- Carries a wire feeder of about 6 kg behind and above a robot's elbow, and steadies cables that pass it.
- Datum: middle screw on the elbow's flat pad. x forward, y left, z up.
- Pad: three M8 threads at x = −35, 0 and 35.
- Feeder: its floor rises forwards at 12°. Four M6 screws: at x = −241, z = 110 and at x = −139, z = 132, each at y = −1 and 29.
- Cable clamp on the right-hand side, at y = −36: two M6 screws at x = −80, z = 32 and 72.
- Cable clips, M6: from the right at x = −150, z = 84, and from the left at x = −133, z = 66.
- Load: the feeder in fast moves, or 250 N from someone leaning on the stand's rear end.
- Spatter and dust; 80 a year.

The feeder hangs well behind its screws, so the main load bends the stand in the upright plane. A vertical web is deepest in just that direction. I cut it from 6 mm S355 and bend two flanges off it: a foot 60 wide for the pad, and a shelf 80 wide and 145 long at 12° for the feeder. One blank and two bends, no welding.

The foot is the critical spot. With 250 N at the shelf's rear end, the foot tips about its rear edge and the front screw pulls some 440 N. Over a 50 mm strip of the foot, 30 mm from the web, that is about 44 MPa.

The clamp and clips screw straight into the web, one clip from its left side; 6 mm gives M6 a full diameter of thread. Two more M6 holes there are spare. The bends have a 9 mm inside radius, clear of the M8 heads.

The model, in CadQuery:

```python
"""Feeder stand.

x forward, y left, z up, from an origin on the elbow's pivot: the brief's datum, the middle screw on the pad, lies at (165, -34, 346).
"""

import math
import cadquery as cq


def polar(radius, angle, centre=(0, 0)):
    return centre[0] + radius * math.cos(math.radians(angle)), centre[1] + radius * math.sin(math.radians(angle))


def grid(us, vs):
    return tuple((u, v) for u in us for v in vs)


CLEAR = {3: 3.4, 4: 4.5, 5: 5.5, 6: 6.6, 8: 9, 10: 11, 12: 13.5, 16: 17.5, 20: 22}  # ISO 273
CLAMP_PITCH = 40
TAP = 6

ELBOW_PAD_Z = 346
STAND_TAPS = grid((130, 165, 200), (-34,))
STAND_T = 6
FEEDER_AT, FEEDER_TILT = (-223, -75, 425), 12
BOX_DEPTH = 90
BOX_FEET = grid((150, 255), (40, 70))
STAND_Y = -70
FOOT_REACH = 50
STAND_BEND = 2.5 * STAND_T  # from a bracket's web to the outside of its flange
STAND_EDGE = grid((114, 214), (ELBOW_PAD_Z + STAND_BEND,))
STAND_CLAMP_AT = (85, 398)
STAND_CLAMP_TAPS = tuple(polar(CLAMP_PITCH / 2, a, STAND_CLAMP_AT) for a in (90, 270))
STAND_SPARE_TAPS = ((-53, 425), (-14, 433))  # a spare seat; screws shut its holes
FIBRE_TAP = (15, 430)
WATER_TAP = (32, 412)


def flange(y, thickness, edge, reach, bend):
    """Bends a flange off an edge of a web across y, whose outline runs anticlockwise; y is the web's outer face."""
    a, b = (cq.Vector(u, y, v) for u, v in edge)
    along = (b - a).normalized()
    outward = along.cross(cq.Vector(0, -1, 0))
    inner, s = bend - thickness, math.sqrt(0.5)
    return (
        cq.Workplane(cq.Plane(origin=a, xDir=outward, normal=along))
        .moveTo(0, 0)
        .threePointArc((bend * s, bend - bend * s), (bend, bend))
        .lineTo(bend, reach)
        .lineTo(inner, reach)
        .lineTo(inner, bend)
        .threePointArc((inner * s, bend - inner * s), (0, thickness))
        .close()
        .extrude((b - a).Length)
    )


def moved(points, origin, angle=0):
    return tuple(polar(math.hypot(u, v), math.degrees(math.atan2(v, u)) + angle, origin) for u, v in points)


shelf = moved(((275, -STAND_BEND), (130, -STAND_BEND)), FEEDER_AT[::2], FEEDER_TILT)

web = (
    cq.Workplane("XZ", origin=(0, STAND_Y, 0))
    .polyline([*STAND_EDGE, (150, 445), *shelf, (-30, 367)])
    .close()
    .extrude(-STAND_T)
)
for x, z in ((150, 445), (-30, 367)):
    web = web.edges(cq.selectors.NearestToPointSelector((x, STAND_Y + STAND_T / 2, z))).fillet(20)

web_holes = (
    cq.Workplane("XZ", origin=(0, STAND_Y, 0))
    .pushPoints([*STAND_CLAMP_TAPS, *STAND_SPARE_TAPS, FIBRE_TAP, WATER_TAP])
    .circle(TAP / 2)
    .extrude(-STAND_T)
)
pad_holes = (
    cq.Workplane("XY", origin=(0, 0, ELBOW_PAD_Z))
    .pushPoints(STAND_TAPS)
    .circle(CLEAR[8] / 2)
    .extrude(STAND_T)
)

tilt = math.radians(FEEDER_TILT)
feeder = cq.Plane(
    origin=FEEDER_AT,
    xDir=(math.cos(tilt), 0, math.sin(tilt)),
    normal=(-math.sin(tilt), 0, math.cos(tilt)),
)
box_holes = (
    cq.Workplane(feeder)
    .pushPoints(BOX_FEET)
    .circle(CLEAR[6] / 2)
    .extrude(1.5 * STAND_T, both=True)
)

result = (
    web
    .union(flange(STAND_Y, STAND_T, STAND_EDGE, FOOT_REACH + 10, STAND_BEND))
    .union(flange(STAND_Y, STAND_T, shelf, BOX_DEPTH - 10, STAND_BEND))
    .cut(pad_holes)
    .cut(web_holes)
    .cut(box_holes)
)
```
